A formed plastic hood has to be tied down to a steel deck at each flank, from behind. Each robot takes two of these ties, 600 a year.

Measure from the line where the hood's rear-facing block meets the deck. The block has an M5 threaded insert 19 above the deck, and its face reaches 10 inboard and 34 outboard of the insert's centre line. The deck has two M5 threads on the same centre line, 21 and 39 behind the block's face. After forming, the block may lie 2 further forward or back than drawn.

Staff may drag the robot up a ramp by its hood, so count on 150 N along that centre line at the insert.

A removable cover slides past, 17 to the outer side of the centre line. Indoors, dry.

The insert looks backwards and the deck's threads look up, so the part is an angle: one laser-cut strip of S235 with one bend, zinc plated.

The foot is 50 long and has two slots, 9.5 x 5.5, along the centre line. They give the M5 screws 2 each way, which takes up the hood's scatter before anything is tightened. The leg is 28 high, with a 6 mm hole at 19 for some sideways freedom.

It is 20 wide, so the block backs it fully on the inboard side, and it stays 7 clear of the sliding cover.

The thickness is 4. Pulling 150 N at 19 high gives 2,850 N mm. Across a slot 14.5 of width remains, and 2,850 / (14.5 × 4²/6) = 74 MPa, well below the steel's 235.

CAD program (CadQuery, mm):

```python
"""Hood bracket."""

import cadquery as cq

ANGLE_W, ANGLE_T, ANGLE_FOOT, ANGLE_SLOTS, ANGLE_LEG, ANGLE_HOLE = 20, 4, 50, (21, 39), 28, 19

hole = 6

bend = 2 * ANGLE_T  # outer radius of the bend

part = (
    cq.Workplane("XZ")
    .moveTo(-ANGLE_FOOT, 0)
    .lineTo(-bend, 0)
    .tangentArcPoint((0, bend), relative=False)
    .lineTo(0, ANGLE_LEG)
    .lineTo(-ANGLE_T, ANGLE_LEG)
    .lineTo(-ANGLE_T, bend)
    .tangentArcPoint((-bend, ANGLE_T), relative=False)
    .lineTo(-ANGLE_FOOT, ANGLE_T)
    .close()
    .extrude(ANGLE_W / 2, both=True)
)

slots = (
    cq.Workplane("XY")
    .pushPoints([(-x, 0) for x in ANGLE_SLOTS])
    .slot2D(9.5, 5.5)
    .extrude(ANGLE_T)
)

# The hole in the leg of an angle, on its outer face.
leg_hole = (
    cq.Workplane("YZ", origin=(0, 0, ANGLE_HOLE))
    .circle(hole / 2)
    .extrude(-2 * ANGLE_T)
)

result = part.cut(slots).cut(leg_hole)
```
